After a servo motor's stator is wound, each slot holds two coils of different phases with an open lane of 3.2 between them. One piece has to close the slot toward the rotor and part the two coils.

- The slot, measured from the motor's axis: a mouth 4 wide ends at 47.5. Behind it the lined room begins at 47.75, 10.6 wide, and widens to its floor at 71.45.
- The core is 120 long. The coils bulge out at both ends, where there is room for 15 more.
- Up to 380 V between the coils, and up to 155 °C.
- It goes in lengthwise after winding, then everything is varnished.
- It must not carry flux or current.
- 72,000 a year.

Both jobs fit one constant section, a T, so the piece is simply sawn from a pultruded length. Glass-polyester of class F stays stiff at the slot's temperature, and it neither conducts nor carries flux.

The head is 9.4 wide and 1 thick. It passes through the 10.6 room with 0.6 at each side and laps the mouth's edges by 2.7, so it can't fall toward the rotor. The blade is also 1 thick, which leaves about 1.1 to the wire on each side of the lane. It ends 0.1 short of the lined floor, so that it doesn't jam on the way in.

At 136 long it stands 8 out of each end of the core and goes on parting the phases where the coils begin to turn. The varnish fixes it.

The part in FreeCAD (millimetres):

```python
"""Slot wedge. A T section of class F glass-polyester: its head closes the slot, and its blade parts the two phases in the slot and at the end turns."""

import FreeCAD as App
import Part
from FreeCAD import Vector

CORE_L = 120
SLOT_FROM = 47.5
SLOT_TO = 71.7
LINER_T = 0.25
WEDGE_W, WEDGE_T, WEDGE_OUT = 9.4, 1, 8


def outline(points, z):
    """A closed outline. The wedge's is drawn on XY, where X is the distance from the motor's axis."""
    corners = [Vector(x, y, z) for x, y in points]
    return Part.Face(Part.makePolygon(corners + corners[:1]))


def both_sides(points):
    return [(x, -y) for x, y in points] + points[::-1]


def wedge_points():
    head = SLOT_FROM + LINER_T
    return both_sides([(head, WEDGE_W / 2), (head + WEDGE_T, WEDGE_W / 2), (head + WEDGE_T, WEDGE_T / 2), (SLOT_TO - LINER_T - 0.1, WEDGE_T / 2)])


half_length = CORE_L / 2 + WEDGE_OUT
wedge = outline(wedge_points(), -half_length).extrude(Vector(0, 0, 2 * half_length))

result = wedge
Part.show(result)
```
